Frame of a welding carriage that clings to an upright steel web. Datum: back face x = 0, mid-length y = 0, underside z = 0.
- The web stands at x = 88; that side stays open for wheels and magnet. A flat control box lies against the back.
- Two upright 12 mm axles at x = 63, y = ±49: bearings 32 x 10 from z = 0, and 28 x 8 from z = 88. All go in from below.
- Crank shaft at x = 24, y = 0: bearing 28 x 7 with its top at z = 96, and a 16 mm bush at the top, near z = 188.
- A handle on top turns the crank shaft by 120° to draw the magnet back. A 5 mm pin, 34 from the shaft, locks it in the top wall at both ends of that turn.
- Magnet pack, z = 10.9 to 85.1 over its screw heads, hung on two M6 shoulder screws in the back at y = ±32, z = 48: 1250 N toward the web.
- Chain and a 60 mm gearmotor lie between z = 98 and 157.
- Each upper axle bearing takes up to 530 N.
- Covers close both ends, 150 apart, and the underside.
- The plate that carries the post and torches lies on the front cover (y > 0). Three M5 screws hold it to the housing, 11 deep: at x = 8, z = 93 and 183, and at x = 24, z = 93.
- 300 a year.

The bearings ask for three level walls and the magnet for a back, all open toward the web: an E. Milled from solid, about 78 % of the block would become chips, so at 300 a year I extrude the section in 6063-T6. It is open, so the die needs no core.

The walls are 10 thick, for the bearing seats and end screws. The back is 6, which leaves each M6 shoulder screw 5.5 of thread for its 625 N. The two lower walls run 6 further out than the top one, to carry the web-side cover.

All bearing seats are bored in one set-up, so that the axles stand parallel. The lower seats go right through at 32, and the 28 mm bearings pass them on their way up. In the middle wall a 2 mm lip stops all three upper bearings. Five 21 mm holes lighten the bottom wall. Ends, top, underside and wall tips are milled; the back is drilled and spot-faced.

The model, in FreeCAD:

```python
"""Housing. An extruded E: wheels and magnet below its deck, chain and motor above."""

from math import cos, radians, sin
import FreeCAD as App
import Part
from FreeCAD import Vector

PITCH = {3: 0.5, 4: 0.7, 5: 0.8, 6: 1.0, 8: 1.25}
CLEARANCE = {3: 3.4, 4: 4.5, 5: 5.5, 6: 6.6, 8: 9.0}
COUNTERBORE = {3: 6.0, 4: 7.5, 5: 9.0}
LEAD_IN = 0.5
BODY_X, BODY_Z = -88, 12
HOUSING_W, HOUSING_L, HOUSING_H = 76, 150, 188
BACK_T, WALL_T, ROOT_R = 6, 10, 2
DECK_Z, TONGUE = 88, 6
HALF_L = HOUSING_L / 2
TONGUE_X = HOUSING_W + TONGUE
LOW_Z, MID_Z, TOP_Z = WALL_T / 2, DECK_Z + WALL_T / 2, HOUSING_H - WALL_T / 2
END_SCREWS = [(x, z) for x in (20, 69) for z in (LOW_Z, TOP_Z)]
FACE_SCREWS = [(y, z) for y in (-20, 20) for z in (LOW_Z, MID_Z)]
RIM_SCREWS = [(y, TOP_Z) for y in (-48, 48)]
CARRIER_SCREWS = [(8, TOP_Z), (8, MID_Z), (24, MID_Z)]
COVER_SCREWS = [(x, side * y) for x, y in ((36, 58), (73, 29)) for side in (-1, 1)]
BLANKING_X = 70  # a low screw, which the handle passes over, blanks this M6 hole
LIGHTENING_D = 21
LIGHTENING = [(55, 0), *[(x, side * y) for x, y in ((22, 30), (19, 55)) for side in (-1, 1)]]
GROMMETS = [(29, 128), (-46, 28)]
GROMMET_ROOM = 18
WHEEL_D = 50
AXLE_X, AXLE_Y = -BODY_X - WHEEL_D / 2, 49
BEARING_W = 8
BEARING_LIP = 23
BEARING_SEAT = 27.98
LOW_BEARING_SEAT = 31.98
SHOE_SCREW_Y = 20
SHOE_SCREW_Z = 4.5
GEARBOX_AT = (51, -43)
BRACKET_SCREWS = [(GEARBOX_AT[1] + y, 140) for y in (-15, 15)]
MAGNET_Z = 48
CRANK_X = 24
CRANK_HOLE = 31
MAGNET_OFF = -120  # degrees that the handle turns from magnet on to magnet off
MAGNET_ROD_Y = 32
MAGNET_ROD_THREAD = (6, 11)
SPOT_FACE = (12, 0.5)
BUSH_SEAT = 16
INDEX_Y = 34
INDEX_HOLE = (5.1, 6)
BOX_Z = 24
TRAY_SCREWS = [(-50, 140), (50, 140), (-15, 12), (33, 12)]
X, Y, Z = Vector(1, 0, 0), Vector(0, 1, 0), Vector(0, 0, 1)


def about(size):
    return (-size / 2, size / 2)


def hole(body, points, way, d, depth, lead_in=0):
    body = body.cut([Part.makeCylinder(d / 2, depth, Vector(*p), way) for p in points])
    if lead_in:
        body = body.cut([Part.makeCone(d / 2 + lead_in, d / 2, lead_in, Vector(*p), way) for p in points])
    return body


def tapped(body, points, way, m, engaged):
    """A blind thread, two pitches longer than its screw needs, in a hole two pitches deeper still."""
    body = hole(body, points, way, m, engaged + 2 * PITCH[m])
    return hole(body, points, way, m - PITCH[m], engaged + 4 * PITCH[m])


def counterbored(body, points, way, m, depth, sunk):
    body = hole(body, points, way, CLEARANCE[m], depth)
    return hole(body, points, way, COUNTERBORE[m], sunk)


HOUSING_SECTION = [(0, 0), (TONGUE_X, 0), (TONGUE_X, WALL_T), (BACK_T, WALL_T), (BACK_T, DECK_Z), (TONGUE_X, DECK_Z),
                   (TONGUE_X, DECK_Z + WALL_T), (BACK_T, DECK_Z + WALL_T), (BACK_T, HOUSING_H - WALL_T),
                   (HOUSING_W, HOUSING_H - WALL_T), (HOUSING_W, HOUSING_H), (0, HOUSING_H)]
AXLES = [(AXLE_X, -AXLE_Y), (AXLE_X, AXLE_Y)]
DECK_SEATS = [*AXLES, (CRANK_X, 0)]
SHOE_SCREWS = [(y, DECK_Z + WALL_T + SHOE_SCREW_Z) for y in about(2 * SHOE_SCREW_Y)]
INDEX_HOLES = [(CRANK_X - INDEX_Y * sin(radians(turn)), INDEX_Y * cos(radians(turn))) for turn in (0, MAGNET_OFF)]

corners = [Vector(x, HALF_L, z) for x, z in HOUSING_SECTION]
outline = Part.makePolygon(corners + corners[:1])
housing = Part.Face(outline).extrude(Vector(0, -HOUSING_L, 0))
roots = [e for e in housing.Edges
         if abs(e.CenterOfMass.x - BACK_T) < 0.01 and abs(e.Length - HOUSING_L) < 0.01]
housing = housing.makeFillet(ROOT_R, roots)

housing = hole(housing, [(x, y, 0) for x, y in AXLES], Z, LOW_BEARING_SEAT, WALL_T, LEAD_IN)
housing = hole(housing, [(CRANK_X, 0, 0)], Z, CRANK_HOLE, WALL_T, LEAD_IN)
seats = [(x, y, DECK_Z) for x, y in DECK_SEATS]
housing = hole(housing, seats, Z, BEARING_SEAT, BEARING_W, LEAD_IN)
housing = hole(housing, seats, Z, BEARING_LIP, WALL_T)
housing = hole(housing, [(x, y, 0) for x, y in LIGHTENING], Z, LIGHTENING_D, WALL_T)
housing = hole(housing, [(x, y, 0) for x, y in COVER_SCREWS], Z, 4, WALL_T)
housing = hole(housing, [(CRANK_X, 0, HOUSING_H)], -Z, BUSH_SEAT, WALL_T, LEAD_IN)
housing = hole(housing, [(BLANKING_X, 0, HOUSING_H)], -Z, 6, WALL_T)
housing = hole(housing, [(x, y, HOUSING_H) for x, y in INDEX_HOLES], -Z, *INDEX_HOLE, 0.3)
for side in (-1, 1):
    housing = tapped(housing, [(x, side * HALF_L, z) for x, z in END_SCREWS], Y * -side, 4, 6)
housing = tapped(housing, [(x, HALF_L, z) for x, z in CARRIER_SCREWS], -Y, 5, 11)
housing = tapped(housing, [(TONGUE_X, y, z) for y, z in FACE_SCREWS], -X, 3, 7)
housing = tapped(housing, [(HOUSING_W, y, z) for y, z in RIM_SCREWS], -X, 3, 6)
housing = hole(housing, [(0, y, z) for y, z in GROMMETS], X, GROMMET_ROOM, BACK_T)
housing = hole(housing, [(0, y, z + BOX_Z - BODY_Z) for y, z in TRAY_SCREWS], X, 4, BACK_T)
rods = [(BACK_T, y, MAGNET_Z) for y in about(2 * MAGNET_ROD_Y)]
housing = hole(housing, rods, -X, MAGNET_ROD_THREAD[0], BACK_T)
housing = hole(housing, rods, -X, *SPOT_FACE)
housing = counterbored(housing, [(0, y, z) for y, z in BRACKET_SCREWS], X, 4, BACK_T, 4)
housing = hole(housing, [(0, y, z) for y, z in SHOE_SCREWS], X, 4, BACK_T)

result = housing.removeSplitter()
Part.show(result)
```
